On each end face of a wound rotor core, the coils cross from slot to slot and must not touch the iron, even at 180 °C. The core has 24 teeth, 5 mm wide, between slots that run from radius 38 to 53 mm; the wire crosses between radius 26 and 52.6 mm. Slot liners stand out 2 mm past the iron. Four 3 mm pegs, evenly spaced on a 60 mm circle and each in line with the middle of a slot, rise 0.25 mm from one end face, and a 27.5 mm shaft collar stands against that face. Two go into each motor, 10,000 a year, bonded on before winding.

The winding can reach 180 °C, which rules out card. Aramid pressboard stands it, and a steel-rule die cuts the whole outline in one stroke, at low tool cost.

The sheet is 1 mm thick, so the liners still stand 1 mm above it and no wire can creep under their edge. It has a finger over every tooth, as wide as the tooth, so that it neither narrows the slot nor bares the iron's edge. The fingers reach radius 53 mm, just past the outermost wire. A 28 mm bore clears the shaft's collar. Four holes of 3.4 mm drop over the pegs, so the sheet lies flat and its fingers are clocked to the teeth; on the end without pegs, the same piece fits too.

CAD program (CadQuery, mm):

```python
"""End insulator."""

from math import cos, pi, radians, sin, tan
import cadquery as cq

INTERLOCKS = 4
INTERLOCK_PCD = 60
INTERLOCK_D = 3
SLOTS = 24
SLOT_ROOT_R = 38
SLOT_TOP_R = 53
TOOTH_W = 5
INSULATOR_T = 1
INSULATOR_BORE = 28


def evenly(count, start=0):
    return [start + 360 * k / count for k in range(count)]


def slot_side(r):
    """A point at radius r on one side of the slot that lies on +X, between teeth of even width."""
    half = pi / SLOTS
    return r, r * tan(half) - TOOTH_W / 2 / cos(half)


def both_sides(side):
    return [(x, -y) for x, y in side] + side[::-1]


def turned(point, angle):
    x, y = point
    c, s = cos(radians(angle)), sin(radians(angle))
    return x * c - y * s, x * s + y * c


INSULATOR_HOLE = INTERLOCK_D + 0.4


def insulator_outline():
    """A finger over each tooth."""
    gap = both_sides([slot_side(SLOT_TOP_R), slot_side(SLOT_ROOT_R)])
    return [turned(corner, a) for a in evenly(SLOTS) for corner in gap]


result = (
    cq.Workplane("XY")
    .polyline(insulator_outline())
    .close()
    .moveTo(0, 0)
    .circle(INSULATOR_BORE / 2)
    .polarArray(INTERLOCK_PCD / 2, 0, 360, INTERLOCKS)
    .circle(INSULATOR_HOLE / 2)
    .extrude(INSULATOR_T)
)
```
